Design the plate that carries one motor at the end of a drone's arm, a 25 mm tube. Taking the motor's axis as origin and x along the arm, the plate rests on clamp seats 15 mm above the tube's axis, and four M3 screws come up through them at (±16, ±16) mm, their tips 5 mm above the seats. The motor is 35 to 39 mm in diameter, stands on top with M3 holes on crossed spacings of 25 and 19 mm that may be turned to any angle, needs room for its shaft end and three wires in the middle, and pulls up with 20 N; 6,000 plates a year will work outdoors.

The load is small: 20 N over a 32 mm span gives about 12 MPa across the middle of a 2 mm plate. Room is the harder question. I use 7075-T6, laser cut and anodised, with press nuts in reamed 4.4 mm holes to receive the four screws.

The nuts' 5.6 mm heads stand on top, beside the motor. Their centres are 22.6 mm from its axis, so a 39 mm motor clears them by 0.3 mm.

I turn the motor's hole pattern by 45°. A slot of 17 × 8 mm for shaft and wires lies along the 25 mm pair, which leaves 2.3 mm of metal between slot and hole.

Ears of 4.5 mm radius surround the nuts. Between them all four sides are drawn in to 15.5 mm from the centre, since nothing there needs the metal.

The part in OpenSCAD (millimetres):

```openscad
// Motor plate.

$fn = 180;

plate_t = 2;  // thickness
screw_hole = 3.4;
nut_hole = 4.4;
ear_r = 4.5;
clamp_pitch = 32;
mount_pitch = 32;
mount_waist = 15.5;
mount_waist_r = 20;
shaft_slot = [17, 8];
shaft_slot_angle = 45;
motor_holes = [25, 19];  // the crossed 25 and 19 mm M3 pattern of 35 to 39 mm outrunners
eps = 0.01;

// Direction from the centre of wheel a to the point where the belt leaves it for wheel b.
function leave_angle(a, b) =
    let (span = [b.x - a.x, b.y - a.y])
    atan2(span.y, span.x) - acos((a.z - b.z) / norm(span));

// The points of a belt's bend round a wheel, between two directions.
function bend(wheel, from, to) =
    let (
        turn = wheel.z > 0 ? (to - from + 720) % 360 : -((from - to + 720) % 360),
        steps = ceil(abs(turn) * $fn / 360)
    )
    [for (i = [0:steps])
        let (angle = from + turn * i / steps)
        [wheel.x + wheel.z * cos(angle), wheel.y + wheel.z * sin(angle)]];

// The face inside a belt led anticlockwise round circles [x, y, radius]; a negative radius is a hollow.
module belt(wheels) {
    n = len(wheels);
    polygon([for (i = [0:n - 1])
        each bend(wheels[i],
                  leave_angle(wheels[(i + n - 1) % n], wheels[i]),
                  leave_angle(wheels[i], wheels[(i + 1) % n]))]);
}

// Points [x, y, radius] listed anticlockwise above the x axis, and their mirror images below it.
function both_sides(points) = [
    each points,
    for (i = [len(points) - 1:-1:0])
        let (p = points[i])
        if (p.y != 0) [p.x, -p.y, p.z]
];

// Points [x, y, radius] listed anticlockwise in the first quarter, and their mirror images in the others.
function all_quarters(points) = both_sides([
    each points,
    for (i = [len(points) - 1:-1:0])
        let (p = points[i])
        if (p.x != 0) [-p.x, p.y, p.z]
]);

module slot(size) {
    hull()
        for (side = [-1, 1])
            translate([side * (size.x - size.y) / 2, 0])
                circle(d = size.y);
}

module hole(d) {
    translate([0, 0, -eps])
        cylinder(d = d, h = plate_t + 2 * eps);
}

quarter = [
    [mount_waist + mount_waist_r, 0, -mount_waist_r],
    [mount_pitch / 2, clamp_pitch / 2, ear_r],
    [0, mount_waist + mount_waist_r, -mount_waist_r]
];

difference() {
    linear_extrude(plate_t)
        difference() {
            belt(all_quarters(quarter));
            rotate(shaft_slot_angle)
                slot(shaft_slot);
        }

    for (x = [-1, 1], y = [-1, 1])
        translate([x * mount_pitch / 2, y * clamp_pitch / 2, 0])
            hole(nut_hole);

    for (k = [0:len(motor_holes) - 1], side = [-1, 1])
        rotate(shaft_slot_angle + 90 * k)
            translate([side * motor_holes[k] / 2, 0, 0])
                hole(screw_hole);
}
```
